- Holds a laser filter pane behind an opening in the wall of a laser cutter's cabin. No light may pass round the pane.
- Datum: centre of the wall's opening, which is 810 wide and 935 high in 2 mm sheet.
- The wall has clearance holes for M5 at x = ±330, z = ±484.5. Screws go in from outside, and the frame sits inside.
- Pane: 760 wide, 735 high, 5 thick, 3.3 kg, with its centre 5 below the datum. It is stuck on from inside with foam tape, 20 wide and 2 thick, along its edge.
- Posts stand at x = ±470, and a rail's upper side is at z = -547. Depth available behind the wall: 40.
- Ten windows a machine, 600 a year.

A shallow tray in 2 mm DC01 answers this, laser-cut, folded on four sides and powder coated red. It measures 880 x 1005, so it laps the wall's opening by 35 all round and shuts out stray light. It stays 30 clear of the posts.

The light is 720 x 695, which is the pane less 20 on every side, just the tape's width. Its corners have an 8 mm radius.

A flat sheet of this size with a hole in it would be limp, and the pane's tape would peel. Flanges 35 deep stiffen all four edges and stay inside the 40 allowed. The corners are relieved so that all four folds can be made.

Four holes of 6.4 take M5 clinch nuts, so nobody has to hold loose nuts inside.

The part in build123d (millimetres):

```python
"""Side window frame. Its height runs along y, from the floor: the centre of the wall's opening is at x = 0, y = 1517.5. Its face on z = 0 lies against the wall, and +z points into the cabin."""

from types import SimpleNamespace as Sizes
from build123d import *

SKIN = 2
EDGE_BREAK = 0.3  # the cut edges of large sheets and plates that a hand meets are brushed so
CLINCH_HOLE = 6.4
FRAME_Z = (1015, 2020)
FRAME_DEPTH = 35
SIDE_WINDOW = Sizes(frame=880, light=720, z=(1165, 1860), lap=20)
FRAME_SCREWS = [(u, z) for u in (-330, 330) for z in (FRAME_Z[0] + 18, FRAME_Z[1] - 18)]
X, Y, Z = Vector(1, 0, 0), Vector(0, 1, 0), Vector(0, 0, 1)
CUT = Mode.SUBTRACT


def about(half, middle=0):
    return middle - half, middle + half


def seats(spots, up):
    return [Plane(origin=spot, z_dir=up).location for spot in spots]


def across(axis, at):
    """The sketch plane across an axis: (y, z) across x, (x, z) across y, (x, y) across z."""
    return Plane.YZ.offset(at) if axis == X else Plane.XZ.offset(-at) if axis == Y else Plane.XY.offset(at)


def rods(d, length, spots, way, mode=Mode.ADD):
    with Locations(*seats(spots, way)):
        Cylinder(d / 2, length, align=(Align.CENTER, Align.CENTER, Align.MIN), mode=mode)


def holes(d, depth, spots, way):
    rods(d, depth, spots, way, CUT)


def prism(axis, span, corners, radius=0, mode=Mode.ADD):
    with BuildSketch(across(axis, span[0])) as outline:
        with BuildLine():
            Polyline(*corners, close=True)
        make_face()
        if radius:
            fillet(outline.vertices(), radius)
    extrude(outline.sketch, amount=span[1] - span[0], dir=axis, mode=mode)


def slab(axis, span, us, vs, radius, mode=Mode.ADD):
    """A rectangle with round corners."""
    prism(axis, span, [(us[0], vs[0]), (us[1], vs[0]), (us[1], vs[1]), (us[0], vs[1])], radius, mode)


def folded(axis, span, line, t, radius=None):
    """Sheet along a line, with its thickness to the line's left, bent at this inside radius or at one thickness."""
    radius = radius or t
    points = [Vector(*p) for p in line]
    lefts = [Z.cross(b - a).normalized() for a, b in zip(points, points[1:])]
    turns = list(zip([lefts[0], *lefts], [*lefts, lefts[-1]]))
    back = [p + (a + b) * (t / (1 + a.dot(b))) for p, (a, b) in zip(points, turns)]
    with BuildSketch(across(axis, span[0])) as section:
        with BuildLine():
            Polyline(*points, *back[::-1], close=True)
        make_face()
        for p, q, (a, b) in list(zip(points, back, turns))[1:-1]:
            outer, inner = (p, q) if a.cross(b).Z > 0 else (q, p)
            fillet(section.vertices().sort_by_distance(inner)[0], radius)
            fillet(section.vertices().sort_by_distance(outer)[0], radius + t)
    extrude(section.sketch, amount=span[1] - span[0], dir=axis)


def pan(xs, ys, left, right, low, high, t=SKIN):
    """A tray with its face on z = 0 and flanges of these heights, or none, rising toward +z; the corners are relieved."""
    relief = 2 * t + 1
    for axis, (a, b), (first, last), (c, d), others in ((Y, xs, (left, right), ys, (low, high)), (X, ys, (low, high), xs, (left, right))):
        line = [(a, first)] * bool(first) + [(a, 0), (b, 0)] + [(b, last)] * bool(last)
        folded(axis, (c + relief * bool(others[0]), d - relief * bool(others[1])), line, t)


def break_edges(part, t=SKIN):
    """Both edges of each cut face of a sheet so thick, but for its round holes."""
    def through(edge):
        return edge.geom_type == GeomType.LINE and abs(edge.length - t) < 0.001

    cuts = [face for face in part.faces() if sum(map(through, face.edges())) == 2 and face.area < t * face.outer_wire().length / 2]
    chamfer([edge for face in cuts for edge in face.edges() if not through(edge)], EDGE_BREAK)


window = SIDE_WINDOW

with BuildPart() as frame:
    pan(about(window.frame / 2), FRAME_Z, *[FRAME_DEPTH] * 4)
    slab(Z, (0, SKIN), about(window.light / 2), window.z, 8, CUT)
    holes(CLINCH_HOLE, SKIN, [(u, z, 0) for u, z in FRAME_SCREWS], Z)
    break_edges(frame)

result = frame.part
```
